- Purpose: the fixed pivot at the foot of a picker's swing cylinder, which rocks on it, leaning up to 15 degrees to either side.
- Datum: the machined face of an aluminium boss, 36 mm across.
- In the boss: an M16 thread, 24 mm deep, open behind.
- On the stud: the cylinder's eye, bore 12, 20 mm thick, its middle 34.5 mm out from the face. It must turn freely and come off for repair with hand tools.
- Load: 982 N across the stud, reversing every cycle.
- Oil mist and dust; 400 a year.

The eye stands well off the boss, so the stud is a small cantilever: 982 × 34.5 = 34 N m at the face. A broad shoulder pulled tight against the boss should take that, not the thread. Hexagon bar, 24 mm across flats, gives both the shoulder and the spanner's grip, and only its ends need turning.

The hexagon is 24.4 mm long, which leaves the eye 0.1 mm of room. The pin is 11.96 mm. At its root the load gives 982 × 10 / 170 = 58 MPa. The M16 end has a 13 mm relief so that the shoulder seats fully. With no help from the shoulder, that neck would see about 175 MPa. That is below C45's yield, but the load reverses, and the relief's sharp corners about double it to 350 MPa, over the 300 MPa or so that C45 bears in reversed bending: a loose stud would crack in time. So the stud is set with medium thread locker and tightened to 60 N m. That pulls with about 19 kN, and 7.8 kN is enough to keep the shoulder from lifting.

A circlip groove just beyond the eye holds it, so the cylinder comes off without unscrewing the stud. Zinc plating keeps rust out of the pivot.

The part in CadQuery (millimetres):

```python
"""Pivot stud."""

import math

import cadquery as cq

PIVOT_BOSS_X = 70
CRANK_X = 71
BAR_T = 19
PIN_WASHER = 2.5
BALL_W = 19
SWING_CYLINDER_X = CRANK_X + BAR_T + 2 * PIN_WASHER + BALL_W / 2
EYE_W = 20
SHAFT_RINGS = {35: (1.5, 33, 1.6, 3.9, 5.6, 5), 30: (1.5, 28.6, 1.6, 3.5, 5, 4.2), 12: (1, 11.5, 1.1, 1.8, 3.3, 3.3)}


def turned(profile):
    """Revolves a profile of (diameter, z)."""
    points = [(d / 2, z) for d, z in profile]
    return cq.Workplane("XZ").polyline(points).close().revolve(360, (0, 0, 0), (0, 1, 0))


def hexagon(af, z0, z1):
    return cq.Workplane("XY").workplane(offset=z0).polygon(6, af / math.cos(math.pi / 6)).extrude(z1 - z0)


def groove(d, z, width):
    return cq.Workplane("XY").workplane(offset=z).circle(d / 2 + 10).circle(d / 2).extrude(width)


STUD_AF, STUD_THREAD, STUD_HEX = 24, 23, SWING_CYLINDER_X - EYE_W / 2 - PIVOT_BOSS_X - 0.1
STUD_GROOVE = (SHAFT_RINGS[12][1], STUD_HEX + EYE_W + 0.2, SHAFT_RINGS[12][2])
STUD_END = STUD_HEX + EYE_W + 6
STUD_RELIEF = (13, -4, 4)
STUD_SHANK = [(13, -STUD_THREAD), (16, 1.5 - STUD_THREAD), (16, 0)]
STUD_PIN = [(11.96, STUD_HEX), (11.96, STUD_END - 0.8), (10.36, STUD_END)]

stud = (
    turned([(0, -STUD_THREAD), *STUD_SHANK, *STUD_PIN, (0, STUD_END)])
    .cut(groove(*STUD_RELIEF))
    .cut(groove(*STUD_GROOVE))
    .union(hexagon(STUD_AF, 0, STUD_HEX))
)

result = stud
```
